This part joins a stepper motor's lead screw to the plastic carrier that moves sixteen pistons in a hand-held pipette, and it closes the recess in which the piston heads lie. From the centre of the carrier's top face, 32 × 16 mm with round ends, the recess is 13.6 mm square and holds a rubber pad that stands 0.2 mm proud and must be pressed flush; 1.75 mm pilot holes lie at (−8.8, −4.8) and (8.8, 4.8), fixed 4 mm guide rods pass at (±12.5, 0), and the screw ends at the centre in an M2 × 0.4 thread 2.35 mm long under a 3.5 mm shoulder. The motor pushes and pulls with up to 35 N and tries to turn the screw, its 8 mm nose stops the part at the top of the stroke, and the grip leaves 21 × 33 mm of room with round ends; 3,000 a year.

The whole thrust enters through one M2 thread, which would be weak in the plastic carrier. A steel plate takes it and spreads it over the carrier's face and two screws. It is laser-cut from stainless sheet, with no tool to pay for at 3,000 a year.

The thickness of 2.5 mm takes the full 2.35 mm of thread, nearly six turns. The centre hole is narrower than the plate is thick, so it is drilled, then tapped; thread lock keeps the motor from turning the screw out.

When the screw pulls, the plate bends between its two fixing points, 20 mm apart: (35 × 20/4) / (14 × 2.5²/6) = 12 MPa. It stays practically flat, so the piston heads keep level.

The outline repeats the carrier's 32 × 16 mm and covers the whole recess. Screw holes are 2.5 mm. The rod holes are 4.6 mm, 0.3 mm clear all round, so that only the carrier's bushes guide and the plate cannot bind on the rods.

The part in CadQuery (millimetres):

```python
"""Drive plate."""

import cadquery as cq

PUMP_LONG = 32
ROD = 4
RODS = [(-12.5, 0), (12.5, 0)]
DRIVE_PLATE = 2.5
DRIVE_SCREWS = [(-8.8, -4.8), (8.8, 4.8)]
CARRIER_WIDE = 16
DRIVE_PLATE_HOLES = [*[(x, y, 2.5) for x, y in DRIVE_SCREWS], *[(x, y, ROD + 0.6) for x, y in RODS]]
wide = CARRIER_WIDE
thick = DRIVE_PLATE
holes = [*DRIVE_PLATE_HOLES, (0, 0, 2)]

plate = cq.Workplane("XY").slot2D(PUMP_LONG, wide).extrude(thick)
for x, y, d in holes:
    plate = plate.cut(cq.Workplane("XY").center(x, y).circle(d / 2).extrude(thick))

result = plate
```
